A 95 g battery pack lies in a cradle inside a small robot, and something must hold it down. Zero is the middle of the pack's flat top.

The pack is 67.6 mm long from side to side and 37.2 mm wide; its long edges are round, 9.3 mm in radius. The cradle doesn't stop it sliding lengthwise. Four posts for 2 mm screws, 4.2 mm across at the tip, end 1.0 mm above the top, 36.3 mm to each side, at 15.15 mm ahead and 9.4 mm behind. They rise past the pack's ends, at most 0.4 mm away. Two foam pads, 8 x 18 mm and 1.5 mm thick, go on the pack 29 mm to each side.

A loudspeaker 36 mm across hangs from the roof, centred 8.9 mm behind the pack's middle, down to 0.5 mm above the pack. Its mount leaves 2.6 mm over the pack near the speaker.

A fall from a bed may reach 50 g, which throws the pack up with 47 N. 50,000 a year.

The room over the pack is 2.6 mm, and the posts already use 1.0, so a flat plate of 1.2 mm is what fits. ABS, injection moulded, is stiff enough and doesn't conduct beside the cells.

The plate is 77.8 x 29.75 mm. A round bay of 20 mm radius passes the speaker with 2 mm to spare, and leaves a strip in front that joins both wings. The foam is squeezed from 1.5 to 1.0 mm, so the pack can't rattle.

Foam alone wouldn't keep the pack off the speaker. In the fall each pad would take 23 N. On 8 x 18 mm that is 0.16 MPa, which presses soft foam to about a third, 0.5 mm. So the pack would rise 0.5 mm, the plate would bend besides, and the speaker is only 0.5 mm away. Four hard stops under the plate prevent that, 2 x 2 mm and 0.9 mm deep, 32 mm to each side and 10.3 mm ahead of and behind the pack's middle. They stand 0.3 mm clear of the foam, and meet the pack after 0.1 mm, where its long edges begin to round.

Each stop takes 12 N, 4.3 mm inside the screws: 50 N mm. At the rear, beside the speaker, that tilts a post, 23 mm tall, by 0.027, which lifts the stop 0.12 mm. A strip of the plate 6 mm wide, reckoned from the screw's middle, bends 0.16 mm. With the first 0.1 mm the pack rises 0.4 mm, and misses the speaker by 0.1. The front stops lie further from their screws, but two ribs stiffen the plate there. That is close, so the first samples must be dropped from a bed to prove it.

The two stops at each end load the plate with 100 N mm. If stiff posts hold its ends, such a strip sees 19 MPa at the edge of the screw's head, 2.4 mm from the stop; if they give, the front strip and its rib see 20 MPa. ABS stands about 40.

Ribs 3 mm deep stiffen it. The front one hangs where the pack's edge rounds away. The two at the sides stand 0.9 mm beyond the pack's ends and only stiffen the wings; the posts, at most 0.4 mm beyond the ends, stop it sliding.

The model, in CadQuery:

```python
"""Battery bracket. Holds the battery down, and passes round the speaker. Its underside lies on z = 0, 1.0 above the pack's top.
The origin is on the speaker's axis, 8.9 behind the pack's middle; ahead is -y."""

import cadquery as cq

THIN = 1.2  # inner walls and ribs
DRAFT = 0.6
CLEAR = 2.2
EAR_R = 2.6
BRACKET_RIB = 3
BRACKET_POST_D = 4.2
BRACKET_X, BRACKET_YS = 36.3, (-24.05, 0.5)
BRACKET_SCREWS = [(x, y) for x in (-BRACKET_X, BRACKET_X) for y in BRACKET_YS]
SPEAKER_D = 36
PACK_Y = -8.9  # the pack's middle
STOP_W, STOP_DEPTH = 2, 0.9  # hard stops, 0.1 above the pack
STOPS = [(x, PACK_Y + y) for x in (-32, 32) for y in (-10.3, 10.3)]  # beside the foam, near the screws


def pads(places, width, length, depth):
    """Rectangular pads that hang from z = 0 and narrow downwards by the draft."""
    return cq.Workplane("XY").pushPoints(places).rect(width, length).extrude(depth, taper=DRAFT).mirror("XY")


front, rear = BRACKET_YS[0] - EAR_R, BRACKET_YS[1] + EAR_R
middle, long = (front + rear) / 2, 2 * (BRACKET_X + EAR_R)

plate = (
    cq.Workplane("XY", origin=(0, middle, 0))
    .rect(long, rear - front)
    .extrude(THIN)
    .edges("|Z")
    .fillet(EAR_R - 0.5)
    .cut(cq.Workplane("XY").circle(SPEAKER_D / 2 + 2).extrude(THIN))
    .edges("|Z")
    .edges(cq.selectors.BoxSelector((-SPEAKER_D, rear - 0.1, -1), (SPEAKER_D, rear + 0.1, THIN + 1)))
    .fillet(2)
)

bracket = (
    plate
    .union(pads([(0, front + 0.7)], 2 * BRACKET_X - BRACKET_POST_D - 1, THIN, BRACKET_RIB))  # ribs, beside the battery
    .union(pads([(side * (BRACKET_X - 1), middle) for side in (-1, 1)], THIN, rear - front - 4 * EAR_R, BRACKET_RIB))
    .union(pads(STOPS, STOP_W, STOP_W, STOP_DEPTH))  # they keep the pack off the speaker in a fall
    .cut(cq.Workplane("XY").pushPoints(BRACKET_SCREWS).circle(CLEAR / 2).extrude(THIN))
)

result = bracket
```
